- Two jobs on a vertical lead screw that drives a syringe plunger: hold down the screw's bearing, and stop the moving block at the bottom of its travel.
- Datum: the screw's axis, at the top of the printed seat in which the bearing lies flush.
- Bearing: outer ring 16 mm across. The inner ring, 8.5 mm, and the 8 mm screw turn and must stay free.
- Fastening points in the seat: M3 threads at x ±15.
- The block's flat underside has a 10.5 mm hole round the screw. It must stop 45.2 mm up, without being tilted or twisted.
- In front stands a syringe; its glass flange comes within 9 mm of the axis, 40 to 42 mm up.
- Worst load: 280 N, motor stalled.
- 20 a year, indoors.

A stop beside the screw would tilt the block, so the stop is a tube round it. And since the tube must stand on something, its foot serves as the bearing's cap.

This also closes the forces. When the block presses the tube down, the screw pulls its bearing up against the same foot. The two M3 screws carry almost none of the 280 N.

The tube is 14 mm outside, 2 mm clear of the glass flange, with a 9 mm bore round the screw. The block touches it between 10.5 and 14 mm, about 67 mm², so the pressure is 4 MPa. PETG bears that. It is printed standing on its foot, so the layers of the tube are only pressed together.

The foot is 5 mm thick and 21 mm across, with an ear for each screw. A cone under it, 13.5 mm wide, keeps it off the inner ring.

The part in CadQuery (millimetres):

```python
"""Plunger stop. Origin on the plunger screw. Its foot caps the bearing's outer ring; the tube stops the holder all round the screw, so that nothing is twisted."""

import cadquery as cq

SIDES = (-1, 1)
CLEAR = {3: 3.4, 4: 4.5, 5: 5.5}
LEAD_IN = 0.5
CELL = 20
HALF = CELL / 2
LEAD_D = 8
CAP_SCREW_X = 15
CAP_EAR = 10
CAP_BORE = 13.5
LEAD_HOLE = LEAD_D + 1
LOW_BAR_Z = 195
E_PAST = 1.8
PLUNGER_STOP_D, PLUNGER_STOP_FOOT, PLUNGER_STOP_T = 14, 21, 5
HOLDER_Z = 276
HOLDER_H = 48
CLAMP_Z = 162
SEAT_H = LOW_BAR_Z + HALF - CLAMP_Z


def cap_plate(d, t):
    """A disc with an ear for a screw on each side."""
    disc = cq.Workplane("XY").circle(d / 2).extrude(t)
    ears = cq.Workplane("XY").slot2D(2 * CAP_SCREW_X + CAP_EAR, CAP_EAR).extrude(t)
    return (
        disc.union(ears)
        .edges("|Z")
        .filter(lambda e: abs(e.Center().y) > 1 and abs(e.Center().x) < CAP_SCREW_X - 1)
        .fillet(1)
    )


PLUNGER_STOP_H = HOLDER_Z - HOLDER_H / 2 - E_PAST - (CLAMP_Z + SEAT_H)

tube = cq.Workplane("XY").circle(PLUNGER_STOP_D / 2).extrude(PLUNGER_STOP_H)

# The bore, with its cone at the foot and its lead-in at the top
bore = (
    cq.Workplane("XZ")
    .polyline([
        (0, 0),
        (CAP_BORE / 2, 0),
        (LEAD_HOLE / 2, (CAP_BORE - LEAD_HOLE) / 2),
        (LEAD_HOLE / 2, PLUNGER_STOP_H - LEAD_IN),
        (LEAD_HOLE / 2 + LEAD_IN, PLUNGER_STOP_H),
        (0, PLUNGER_STOP_H),
    ])
    .close()
    .revolve(360, (0, 0), (0, 1))
)

screw_holes = (
    cq.Workplane("XY")
    .pushPoints([(side * CAP_SCREW_X, 0) for side in SIDES])
    .circle(CLEAR[3] / 2)
    .extrude(PLUNGER_STOP_T)
)

result = cap_plate(PLUNGER_STOP_FOOT, PLUNGER_STOP_T).union(tube).cut(bore).cut(screw_holes)
```
